- The mascot of a college robot team: a garden gnome with beard, pointed hat and a tulip in its hand. It rides on a rover's deck.
- It stands on a flat plate and is glued to it; the nearest edge is about 24 mm from the figure's middle.
- A hose crosses about 120 mm above the plate, so the figure has to stay below that.
- It should be recognisable from a few metres away.
- Load: its own weight, shaking, and now and then a hand.
- Used on show and contest days, in sun and light rain.
- One a year.

A single figure with undercuts suits printing. PLA prints fine detail cleanly, and the loads are tiny. It softens near 60 °C, so the figure shouldn't stay in a closed car in summer; a pale colour helps a little.

The gnome is 114 mm tall, about 50 mm wide and 38 mm deep. It is built from faceted bodies with mostly eight sides, so hat, beard and coat read as clear planes from a distance. Pockets, brows, eyes and mouth are simple raised or sunk blocks.

Two flat boots, glued to the plate, keep it upright and stay within 20 mm of the middle. The tulip is the part a hand would break, so its stem is about 5 mm thick and grows out of the fist. It is printed standing, with supports under the coat's hem, the pockets, the beard, the brows, the hat's brim, the arms and the flower.

The model, in build123d:

```python
"""Gnome. A garden gnome with a tulip, facing -y."""

import math
from build123d import *

def block(x, y, z, mode=Mode.ADD):
    """A box between two values on each axis."""
    with Locations((sum(x) / 2, sum(y) / 2, sum(z) / 2)):
        Box(abs(x[1] - x[0]), abs(y[1] - y[0]), abs(z[1] - z[0]), mode=mode)


def both(size):
    return -size, size


def outline(corners, plane=Plane.XY):
    """A sketch through corners (u, v) or (u, v, radius)."""
    points = [c[:2] for c in corners]
    if sum(a[0] * b[1] - a[1] * b[0] for a, b in zip(points, points[1:] + points[:1])) < 0:
        points.reverse()
    with BuildSketch(plane) as sketch:
        Polygon(*points, align=None)
        for u, v, radius in (c for c in corners if len(c) == 3):
            fillet(sketch.vertices().sort_by_distance((u, v, 0))[0], radius)
    return sketch.sketch


def polar(radius, angle):
    return radius * math.cos(math.radians(angle)), radius * math.sin(math.radians(angle))


def faceted(rows, sides=8):
    """A low-polygon body through rows (z, x, y, radius along x, radius along y); its corners lie on these ellipses."""
    corners = [polar(1, 360 * (k + 0.5) / sides) for k in range(sides)]
    loft([outline([(x + w * u, y + d * v) for u, v in corners], Plane.XY.offset(z)) for z, x, y, w, d in rows], ruled=True)


with BuildPart() as gnome:
    faceted([(15, 0, 0, 18.5, 14.5), (21, 0, 0, 21, 17.5), (42, 0, 0, 19.5, 17), (56, 0, 0, 17, 13), (64, 0, 0, 12, 10)])  # coat
    faceted([(46, 0, -12, 6.5, 6.5), (52, 0, -7, 12.5, 12.5), (62, 0, -2, 15.5, 15), (70, 0, -1, 15, 14), (80, 0, -1, 15, 14)])  # beard and face
    faceted([(77, 0, -1, 15.5, 14.5), (80, 0, -1, 19.5, 18.5), (83, 0, -1, 19, 18), (95, 0, 0, 17, 16), (103, 2, 1, 11.5, 11), (109, 2, 1, 7, 6.5), (113, -1, 1, 5, 4), (114, -6, 1, 1.5, 1.5)])  # hat
    faceted([(66, 0, -14, 2.5, 2), (68, 0, -15, 4, 5), (77, 0, -13, 2, 2.5)], 4)  # nose
    for side in both(1):
        faceted([(0, side * 9.5, -3, 8.5, 13), (4, side * 9.5, -3, 8.5, 12.5), (8, side * 9.5, 0, 8, 9), (16, side * 9.5, 0, 8, 10)])  # boot and leg
    for side in both(1):
        block((side * 3, side * 11), (-17.5, -10), (25, 35))  # pocket
        block((side * 3, side * 9), (-15.3, -10), (74, 76))  # brow
        block((side * 3.5, side * 7.5), (-16, -12.5), (71, 73), Mode.SUBTRACT)  # eye
    block(both(3), (-18, -14.8), (62.5, 64), Mode.SUBTRACT)  # mouth
    faceted([(37, 0, 0, 20.6, 18), (40, 0, 0, 20.4, 17.9)])  # belt
    faceted([(28, 16, 0, 3, 4), (40, 16, 0, 7, 8), (57, 12, 0, 3, 4)], 4)  # left arm
    faceted([(31, -14, -9, 4, 4), (37, -16, -12, 8, 8), (47, -16, -12, 8, 8)])  # right hand
    faceted([(46, -19, -14, 3.3, 3.3), (58, -22, -14, 2.7, 2.7), (63, -22, -14, 7, 7), (71, -22, -14, 7.5, 7.5), (74, -22, -14, 3, 3)], 6)  # tulip
    faceted([(45, -19, -14, 2.5, 2.5), (51, -24, -15, 3, 3), (56, -28, -16, 1.2, 1.2)], 4)  # its leaf

result = gnome.part
```
